The upper shell of a toy robot's foot closes over the drive and carries the leg; left and right soles are mirror images, one upper must suit both, and 200,000 are needed a year. From the floor, the foot's mid-plane and the upright through the leg, the drive is 18 mm wide, reaches from 29 mm ahead to 47 behind and up to height 35, its lead leaves upward with a plug of 5.8 × 4.5 mm, and a loose 2 mm front axle lies 46 mm ahead at height 12, with 24 mm wheels from 11 to 19 mm either side; the drive's own axle, 37.5 mm behind at the same height, carries two more wheels of that size and spacing. The shin above grips the foot in a gap of 2.1 mm on the mid-plane, with two 2.9 mm cross pins at height 50, 3 and 25 mm behind; a trim piece on each flank has a 3.6 mm peg, 3 mm ahead at height 21, and the robot's full 12 N may rest on one wheel.

One upper for two soles halves the tools, so the shell is symmetrical where the soles differ. It has five screw bosses, and each sole uses four, with the toe screw on one side or the other.

It is moulded in ABS, 2.2 mm thick, and parts from the sole at height 11. That is just below the front axle, so the axle drops into open slots in two ribs and the sole shuts it in.

A tang, 32 mm long and about 2.1 mm thick at the pins, rises into the shin's gap. With 12 N on one wheel, 15 mm off the middle, its root sees 180 / 26 = 7 MPa. Two slides form its 3.1 mm holes and those for the trim pegs.

Ribs inside hold the drive down. The lead's plug passes a 6.2 × 4.9 mm hole in front of the tang. Each flank is sunk by 1 mm for its trim, and a fine groove runs down the middle.

CAD program (CadQuery, mm):

```python
"""Foot upper."""

import math
import cadquery as cq

DRAFT, BORE_DRAFT = 0.7, 0.55
LAND = 2.9  # the straight part of a seat, which grips and has no draft
PILOT_D = 1.8
BOSS_D = 4.6
SPIGOT = 1.0  # a boss enters the tube of the other half and locates it
PEG_D = 3.6
PLUG_WAY = (6.2, 4.9)  # passes a 2-way JST PH housing, 5.8 x 4.5
TANG_HOLE_D = 3.1
FOOT = [(3, -64, 51.3, 28.5), (5.5, -69.5, 53, 31), (11, -73, 53.5, 32), (20, -71.5, 52.2, 31.5), (29, -66.5, 47.5, 29.5),
        (36, -59, 41, 25), (41, -50.5, 31, 18.5), (44.5, -40, 17, 10)]
FOOT_WALL, SOLE_LINE = 2.2, 11.0
ANKLE_PEGS = [(3, 50), (25, 50)]  # through the foot's tang
TOE_SCREW = (-19.5, -62.5)  # its hole opens on the sole's inner edge
SOLE_SCREWS = [TOE_SCREW, (0, -61), (20, 10), (-20, 10)]
SEAM_DEPTH = 0.45
INSTEP_OUTLINE = [(-18, 13.5, 6), (11, 14, 0), (17, 29, 0), (17, 50, 0), (-42, 50, 0), (-29, 33, 25)]
INSTEP_PEG, INSTEP_PEG_X, INLAY = (-3, 21), 30.4, 1.0
WHEEL_R = 12.0
WHEEL_WIDTH = 8.0
FRONT_AXLE_Y, WHEEL_X = -46.0, 11.0
FOOT_WIRE_Y = -10.0
FOOT_CASE_TOP = 28.7
SIDES = (1, -1)


def rect(a0, a1, b0, b1, r=0):
    return [(a0, b0, r), (a1, b0, r), (a1, b1, r), (a0, b1, r)]


def inset(points, by):
    """The outline drawn in all round, with its corner radii."""
    flat = [cq.Vector(a, b, 0) for a, b, _ in points]
    out = []
    for k, p in enumerate(flat):
        u, v = (p - flat[k - 1]).normalized(), (flat[(k + 1) % len(flat)] - p).normalized()
        q = p + cq.Vector(-u.y - v.y, u.x + v.x, 0) * (by / (1 + u.dot(v)))
        r = points[k][2]
        out.append((q.x, q.y, r - by * math.copysign(1, u.cross(v).z) if r else 0))
    return out


def outline(plane, points, h):
    """A closed wire through corners, each rounded by its radius as far as its two sides allow."""
    wire = cq.Workplane(plane).workplane(offset=h)
    flat = [cq.Vector(a, b, 0) for a, b, _ in points]
    for k, p in enumerate(flat):
        a, b, r = flat[k - 1] - p, flat[(k + 1) % len(flat)] - p, points[k][2]
        half = a.getAngle(b) / 2
        run = min(r / math.tan(half), 0.48 * a.Length, 0.48 * b.Length)
        a, b = a.normalized(), b.normalized()
        start = p + a * run
        wire = wire.lineTo(start.x, start.y) if k else wire.moveTo(start.x, start.y)
        if r:
            crest = p + (a + b).normalized() * (run * (1 - math.sin(half)) / math.cos(half))
            end = p + b * run
            wire = wire.threePointArc((crest.x, crest.y), (end.x, end.y))
    return wire.close()


def pad(plane, points, h0, h1, draft=0.0):
    """An outline extruded from h0 to h1; it narrows by the draft on its way."""
    first = outline(plane, points, h0)
    if not draft:
        return first.extrude(h1 - h0)
    last = outline(plane, inset(points, abs(h1 - h0) * math.tan(math.radians(draft))), h1)
    return cq.Workplane(obj=cq.Solid.makeLoft([first.val(), last.val()], True))


def post(start, d, length, draft, direction=(0, 0, 1)):
    """A round post or hole, d across at its start; it widens by the draft toward its end."""
    end_r = d / 2 + length * math.tan(math.radians(draft))
    return cq.Workplane(obj=cq.Solid.makeCone(d / 2, end_r, length, cq.Vector(*start), cq.Vector(*direction)))


def smooth(rows, count):
    """Rows at even steps, on curves that pass through the given ones and never overshoot them."""
    steps = [math.hypot(b[0] - a[0], max(abs(v - u) for u, v in zip(a[1:], b[1:]))) for a, b in zip(rows, rows[1:])]
    rates = [[(v - u) / h for u, v in zip(a, b)] for a, b, h in zip(rows, rows[1:], steps)]
    slopes = [rates[0], *([2 * p * q / (p + q) if p * q > 0 else 0 for p, q in zip(a, b)] for a, b in zip(rates, rates[1:])), rates[-1]]
    run, out = [0], []
    for step in steps:
        run.append(run[-1] + step)
    for i in range(count):
        s = i * run[-1] / (count - 1)
        k = min(sum(x <= s for x in run) - 1, len(steps) - 1)
        t, h = (s - run[k]) / steps[k], steps[k]
        out.append([(1 + 2 * t) * (1 - t) ** 2 * a + t * (1 - t) ** 2 * h * p + t * t * (3 - 2 * t) * b + t * t * (t - 1) * h * q
                    for a, b, p, q in zip(rows[k], rows[k + 1], slopes[k], slopes[k + 1])])
    return out


def arch(lo, hi, crown, fullness, lean):
    """Thirteen even points (across, height) of half a superellipse whose feet lean in by the draft."""
    fine = []
    for k in range(241):
        c, rise = math.cos(k * math.pi / 240), math.sin(k * math.pi / 240) * (0 < k < 240)
        rise, c = rise ** (2 / fullness[c > 0]), math.copysign(abs(c) ** (2 / fullness[c > 0]), c)
        fine.append(((lo + hi) / 2 + ((hi - lo) / 2 - lean * rise) * c, crown * rise))
    run = [0]
    for p, q in zip(fine, fine[1:]):
        run.append(run[-1] + math.dist(p, q))
    points = [fine[0]]
    for k in range(1, 12):
        s = run[-1] * k / 12
        i = sum(x <= s for x in run) - 1
        points.append([u + (v - u) * (s - run[i]) / (run[i + 1] - run[i]) for u, v in zip(fine[i], fine[i + 1])])
    return [*points, fine[-1]], run[-1] / 12


def foot_body(side, wall=0.0):
    """The half of the foot toward side. With a wall it is the room inside, which reaches past the parting."""
    way, across = cq.Vector(0, 0, 1), cq.Vector(0, 1, 0)
    first, last = FOOT[0][0], FOOT[-1][0]
    foot = -0.5 if wall else 0.0
    laid = smooth(FOOT, 16)
    if wall:
        dense = smooth(FOOT, 600)

        def offset(t, k, inward):
            return inward * max(r[k] * inward + math.sqrt(wall**2 - (r[0] - t) ** 2) for r in dense if abs(r[0] - t) <= wall)

        places = [first + wall + (r[0] - first) * (last - first - 2 * wall) / (last - first) for r in laid]
        laid = [(t, offset(t, 1, 1), offset(t, 2, -1), offset(t, 3, -1)) for t in places]
    wires = []
    for t, lo, hi, crown in laid:
        up = cq.Vector(side, 0, 0) + way * (math.tan(math.radians(1.2)) * (first + last - 2 * t) / (last - first))
        lean = min(0.03 * crown, 0.2 * (hi - lo))
        points, step = arch(lo, hi, crown - foot, (3.2, 6.5), lean)
        points = [way * t + across * a + up * (h + foot) for a, h in points]
        ways = [(up * (k * crown) - across * lean).normalized() * step for k in (1, -1)]
        curve = cq.Edge.makeSpline(points, tangents=ways, parameters=list(range(13)), scale=False)
        wires.append(cq.Wire.assembleEdges([curve, cq.Edge.makeLine(points[-1], points[0])]))
    return cq.Workplane(obj=cq.Solid.makeLoft(wires))


def screw_post(x, y):
    """A screw boss, with the hole for a tapping screw."""
    boss = post((x, y, SOLE_LINE - SPIGOT), BOSS_D, reach - SOLE_LINE + SPIGOT, BORE_DRAFT)
    return boss.cut(post((x, y, SOLE_LINE - SPIGOT), PILOT_D + 0.1, 15 + SPIGOT, -BORE_DRAFT))


def whole_foot(wall=0.0):
    right, left = (foot_body(side, wall).intersect(cq.Workplane("YZ").rect(1000, 1000).extrude(side * 500)) for side in SIDES)
    return right.union(left)


def centre_seam(column, out):
    points = [cq.Vector(0, row[column], row[0]) for row in smooth(FOOT, 16)]
    path = cq.Edge.makeSpline([points[0] * 1.5 - points[1] * 0.5, *points, points[-1] * 1.3 - points[-2] * 0.3])
    across = cq.Vector(1, 0, 0)
    start, normal = path.positionAt(0), path.tangentAt(0).cross(across) * out
    notch = cq.Wire.makePolygon(
        [start - normal * SEAM_DEPTH, *(start + (normal + across * (2 * k)) * SEAM_DEPTH for k in SIDES)], close=True)
    return cq.Workplane(obj=cq.Solid.sweep(notch, [], path))


# The upper and the sole hold the gear case and the front axle between them.
cheek = WHEEL_X + WHEEL_WIDTH + 0.4
reach = SOLE_LINE + 36
other_toe = (-TOE_SCREW[0], TOE_SCREW[1])  # one upper takes a left or a right sole

skin = whole_foot().cut(centre_seam(1, -1)).cut(centre_seam(2, 1))
skin = skin.intersect(cq.Workplane("XY", origin=(0, 0, SOLE_LINE)).rect(1000, 1000).extrude(500))
for hand in SIDES:
    skin = skin.cut(pad("YZ", INSTEP_OUTLINE, hand * 2, hand * 40, -BORE_DRAFT).cut(foot_body(hand, INLAY)))
skin = skin.union(pad("XY", rect(-1.15, 1.15, ANKLE_PEGS[0][0] - 5, ANKLE_PEGS[1][0] + 5), 38, ANKLE_PEGS[0][1] + 4.5, BORE_DRAFT))  # tang

fittings = screw_post(*other_toe).mirror("YZ", union=True)
for x, y in SOLE_SCREWS[1:]:
    fittings = fittings.union(screw_post(x, y))

# Ribs, from their free edges down to the wall
for hand in SIDES:
    x = hand * (cheek + 0.8)
    fittings = fittings.union(pad("XY", rect(x - 0.8, x + 0.8, FRONT_AXLE_Y - 4, FRONT_AXLE_Y + 4), SOLE_LINE, reach, -BORE_DRAFT))
    x = hand * 6.2
    fittings = fittings.union(pad("XY", rect(x - 0.7, x + 0.7, -19, -11), FOOT_CASE_TOP + 0.1, reach, -BORE_DRAFT))
fittings = fittings.union(pad("XY", rect(-8, 8, 24, 25.4), 33.6, reach, -BORE_DRAFT))
fittings = fittings.cut(pad("YZ", rect(FRONT_AXLE_Y - 1.12, FRONT_AXLE_Y + 1.12, 8, WHEEL_R + 1.12, 1.1), -25, 25))

hollow = whole_foot(FOOT_WALL).cut(fittings)
spigots = fittings.intersect(cq.Workplane("XY", origin=(0, 0, SOLE_LINE)).rect(1000, 1000).extrude(-500))
part = skin.cut(hollow).union(spigots)

# A hole through which a motor's lead is drawn with its plug on
w, h = PLUG_WAY
part = part.cut(pad("XY", rect(-w / 2, w / 2, FOOT_WIRE_Y - h / 2, FOOT_WIRE_Y + h / 2, 0.5), 40, 46, -DRAFT))

# The holes across the foot: for an instep's peg, and from the left through the tang
r = PEG_D / 2
profile = [(0, 60), (r + 0.9, 60), (r + 0.25, INSTEP_PEG_X), (r, INSTEP_PEG_X - 0.25), (r, INSTEP_PEG_X - LAND), (0, INSTEP_PEG_X - LAND)]
for hand in SIDES:
    part = part.cut(
        cq.Workplane("XY", origin=(0, *INSTEP_PEG))
        .polyline([(hand * along, radius) for radius, along in profile])
        .close()
        .revolve(360, (0, 0, 0), (1, 0, 0))
    )
for y, z in ANKLE_PEGS:
    part = part.cut(post((-1.3, y, z), TANG_HOLE_D, 61.3, BORE_DRAFT, (1, 0, 0)))

result = part
```
